- Closes a winch's end housing and carries one end of the drum.
- Datum: drum axis and the housing's inner face; z into the housing, y up.
- Housing: arched recess 5 mm deep; beyond it an 86 mm bore; M5 threads at (±22, −44).
- Tie rods, 8 mm with M5 ends, at (±38.5, 41).
- Bearing bush: 40.06 mm outside, 10.5 mm long behind its flange.
- V-ring: 50 mm seat, 5 mm section, 7 mm fitted width, sealing on the drum's flange at z −1.6.
- Square nuts, 13 × 6.5 mm, in open slots at x ±38, their undersides at y −53; they must stay between z 13.2 and 26.8.
- Gears start at z 8.8 outside 32 mm radius, and at z 11 inside it.
- At the gear end, four 6 mm dowels, centred 43 mm from the axis, start at z 8.2.
- Base ribs reach y −52.5 between x ±27.
- Load: 7.65 kN radial, 2.3 kN axial.
- Two per winch, 40,000 a year.

So many interfaces on one plate call for a casting, and 40,000 a year pays for the die. I use A380 aluminium, painted, with the bush's bore finished by machining.

The plate is 5 mm thick, to fill the recess flush. A spigot 3 mm high centres it in the 86 mm bore. A collar carries the bush over its full 10.5 mm, where 7,650 / (40 × 10.5) = 18 MPa presses on the aluminium. A 0.6 mm chamfer leads the bush in.

Round the collar, a groove 5.4 mm deep takes the V-ring on a 50 mm seat. The web behind it is only 2.6 mm, and its sharp corner is the place to watch under end thrust.

Two fingers reach back to z 13.2 and shut the nuts in their slots. The lower edge is cut away at y −51.5, 1 mm above the ribs. The M5 screws are countersunk, so nothing stands out toward the drum.

The part in CadQuery (millimetres):

```python
"""Drum support."""

import cadquery as cq

INNER = 42  # the housings' inner faces from the middle
BODY_R, FOOT, LEG_IN = 48, 58, 28
SHOULDER, CROWN = (45, 46), 54  # corner and top of the arched lug
RIM = 2
SEAT_D = 86
SUPPORT_T, SPIGOT_H, COLLAR_H = 5, 3, 5.5
TIE_AT = (38.5, 41)
SCREW_AT = (22, -44)  # lower screws of the supports
MOUNT_X, MOUNT_Y = 124, 76  # ATV winch pattern 124 x 76, M8
MOUNT_AT = MOUNT_X / 2 - INNER
NUT_FLOOR, NUT_SIDE, NUT_H, NUT_PLAY = FOOT - 5, 13, 6.5, 0.3  # square nuts DIN 557 M8
RIB_H = 5.5
FLANGE_OUT = 40.4
BUSH_D = 40
BUSH_LEAD = 0.6
V_RING_D, V_RING_H, V_RING_FITTED = 50, 5, 7  # V-ring VA 50: seat, section and fitted width
V_RING_AT = V_RING_FITTED - INNER + FLANGE_OUT  # the floor of its groove


def pair(x, y):
    return (x, y), (-x, y)


def turned(*points):
    """A solid of revolution about z through (radius, z) corners."""
    return cq.Workplane("XZ").polyline(points).close().revolve(360, (0, 0, 0), (0, 1, 0))


def support_outline():
    """The arched top, its sides running on down to two feet."""
    inset = RIM + 0.3
    x, y, side = SHOULDER[0] - inset, SHOULDER[1] - 0.7 * inset, BODY_R - 0.3 - inset
    foot, leg, step = 1 - FOOT, LEG_IN + 1, 1 - FOOT + RIB_H
    return (
        cq.Sketch()
        .segment((x, y), (side, 0))
        .segment((side, foot))
        .segment((leg, foot))
        .segment((leg, step))
        .segment((-leg, step))
        .segment((-leg, foot))
        .segment((-side, foot))
        .segment((-side, 0))
        .segment((-x, y))
        .arc((0, CROWN - inset), (x, y))
        .assemble()
        .reset()
        .vertices(">Y")
        .fillet(5 - inset)
        .reset()
        .vertices(cq.selectors.BoxSelector((-BODY_R, -1, -1), (BODY_R, 1, 1)))
        .fillet(40)
        .reset()
        .vertices(cq.selectors.BoxSelector((-BODY_R, -FOOT, -1), (BODY_R, -BODY_R, 1)))
        .fillet(1.5)
        .reset()
    )


spigot, top, back = SEAT_D / 2 - 0.1, SUPPORT_T + COLLAR_H, SUPPORT_T + SPIGOT_H
hub, groove = V_RING_D / 2, V_RING_D / 2 + V_RING_H + 1.5

finger = (
    cq.Sketch()
    .rect(NUT_SIDE - 3, NUT_H - 2)
    .vertices()
    .fillet(1.5)
    .reset()
)
finger_h = MOUNT_AT - NUT_SIDE / 2 - NUT_PLAY - SUPPORT_T

support = (
    cq.Workplane("XY")
    .placeSketch(support_outline())
    .extrude(SUPPORT_T, taper=3)
    .union(turned((spigot - 3.3, SUPPORT_T), (spigot, SUPPORT_T), (spigot - 0.1, back), (spigot - 3, back)))
    .union(turned((0, SUPPORT_T), (groove + 3, SUPPORT_T), (groove + 2.7, back), (hub, back), (hub - 0.3, top), (0, top)))
    .cut(turned((hub - 0.2, 0), (groove + 0.3, 0), (groove, V_RING_AT), (hub + 0.1, V_RING_AT)))
)

for x, y in pair(MOUNT_Y / 2, NUT_H / 2 - NUT_FLOOR):
    support = support.union(
        cq.Workplane("XY", origin=(x, y, SUPPORT_T)).placeSketch(finger).extrude(finger_h, taper=3)
    )

# bore for the bush, with a lead
support = support.cut(
    turned((0, 0), (BUSH_D / 2 + BUSH_LEAD, 0), (BUSH_D / 2, BUSH_LEAD), (BUSH_D / 2, top), (0, top))
)

tie_hole = turned((0, 0), (2.9, 0), (2.7, SUPPORT_T), (0, SUPPORT_T))
for x, y in pair(*TIE_AT):
    support = support.cut(tie_hole.translate((x, y, 0)))

screw_hole = turned((0, 0), (5.6, 0), (2.8, 2.8), (2.7, SUPPORT_T), (0, SUPPORT_T))
for x, y in pair(*SCREW_AT):
    support = support.cut(screw_hole.translate((x, y, 0)))

result = support
```
